A thick suction hose runs beside the robot's arm and must be held clear of the wrist. The hose slides through a bought guide ring with an M12 stud, 22 mm long; the ring's foot is 95 mm from the hose's centre. That centre has to stand 358 mm out from a flat wall on the wrist. The wall is 28 mm thick there, has one 13.5 mm hole square through it, and can be reached from behind.

Design what joins wall and ring. Reckon with 100 N from the swinging hose, in any direction at the hose's centre. The ring must be set at 45° on assembly, and fitters may later want to strap a cable alongside.

Ring and wall leave 358 - 95 = 263 mm to bridge, with an M12 at each end. A length of 45 x 45 slotted aluminium profile does it with two cuts: its 10 mm core hole takes an M12 thread, tapped 30 mm deep at both ends. One thread holds the ring's stud, the other a screw through the wall.

The hose's 100 N on 358 mm makes 36 N m at the wall. The profile's edge is 22.5 mm from the screw, so the screw sees 36 / 0.0225 = 1.6 kN, little for an M12. A thin round bar would have a shorter heel and load the screw more.

With a single screw at each end, friction alone holds the angle, and that is also what lets the ring be turned to 45° before tightening. The four open slots take cable straps or slot nuts anywhere along the length.

CAD program (CadQuery, mm):

```python
"""Wrist beam."""

import cadquery as cq

BEAM_W = 45

BEAM_LENGTHS = {"Wrist": 263, "Link": 131, "Frame": 204}
BEAM_CORE = 10


def beam_section():
    """45 x 45 profile with four 10 mm slots and a core hole for M12."""
    half = BEAM_W / 2
    slot = [(half, -5.1), (half - 5, -5.1), (half - 5, -10), (half - 8, -10), (half - 12.5, -5)]
    side = [(half - 2, -half), (half, 2 - half), *slot, *((x, -y) for x, y in reversed(slot))]
    return [(x * c - y * s, x * s + y * c) for c, s in ((1, 0), (0, 1), (-1, 0), (0, -1)) for x, y in side]


length = BEAM_LENGTHS["Wrist"]

result = (
    cq.Workplane("XY")
    .polyline(beam_section())
    .close()
    .extrude(length)
    .faces(">Z")
    .workplane()
    .hole(BEAM_CORE)
    # Metric coarse threads
    .faces("<Z")
    .workplane()
    .hole(12, 30)
    .faces(">Z")
    .workplane()
    .hole(12, 30)
)
```
